Seven outlets in a row share each pole through one conductor. Please design it. There are three in a unit, 60,000 a year.

Datum: centre of the first outlet's tail, x along the row, z along the tail, y away from the tail's outer face.

- Tails: 4.6 (x) x 0.61 mm, at x 0 to 178.8 mm in steps of 29.8 mm. Each has a 2.2 mm eye at z 0 and ends about 2.3 mm beyond it. The conductor is pushed on along z, and all seven are then soldered.
- Two 2.5 mm² wires, 1.8 mm bare, join before the first tail: the feed, and a branch to a 16 A outlet.
- Room: x -19 to 191 mm, z ±3 mm. Identical conductors lie 7 mm to each side in y; keep 3 mm of air between.

It carries 16 A continuously in still air at up to 40 °C.

The tails need to stay put until they are soldered, so the bar holds them itself. At each tail a strap 1.8 mm wide is lanced out of the bar, leaving an opening 0.89 mm high and at least 6.4 mm wide. A tail slips under it, with 0.9 mm at each side for errors of pitch. The strap crosses the tail's eye, where solder can flow in.

The bar is stamped from copper 0.91 mm thick, 5.5 mm wide, and tinned. Its 5.0 mm² carries 16 A at 3.2 A/mm². Beside a strap 3.4 mm² remains, with the strap itself in parallel.

Two 2.2 mm eyes, 8.5 and 13.5 mm before the first tail, take one wire each. The bar runs 3 mm past the outer eye's centre and 3 mm past the last strap's end, which makes it 203.3 mm long.

Straps stand out 1.8 mm, so 7 - 0.91 - 1.8 = 4.3 mm of air remains to the next bar.

The model, in CadQuery:

```python
"""Rear bus bar."""

import cadquery as cq

C13_PITCH = 29.8  # from one outlet's tail to the next
REAR_COUNT = 7
EYE = 2.2
BAR_W, BAR_T, BAR_EYES, BAR_END = 5.5, 0.91, (8.5, 13.5), 3  # bus bars
STRAP_L, STRAP_W, STRAP_H = 10, 1.8, 1.8  # lanced out of the bar; a tail is threaded under it and then soldered


def bar_ends(count):
    return -BAR_EYES[-1] - BAR_END, (count - 1) * C13_PITCH + STRAP_L / 2 + BAR_END


count = REAR_COUNT

start, end = bar_ends(count)
bar = (
    cq.Workplane("XZ")
    .moveTo((start + end) / 2, 0)
    .rect(end - start, BAR_W)
    .pushPoints([(-x, 0) for x in BAR_EYES])
    .circle(EYE / 2)
    .extrude(-BAR_T)
)

strap = (
    cq.Workplane("XY")
    .polyline([
        (-STRAP_L / 2, 0),
        (STRAP_L / 2, 0),
        (STRAP_L / 2 - STRAP_H, -STRAP_H),
        (-STRAP_L / 2 + STRAP_H, -STRAP_H),
    ])
    .close()
    .extrude(STRAP_W / 2, both=True)
)
for i in range(count):  # the straps' tops, then their undersides
    bar = bar.union(strap.translate((i * C13_PITCH, 0, 0)))
    bar = bar.cut(strap.translate((i * C13_PITCH, BAR_T, 0)))

result = bar
```
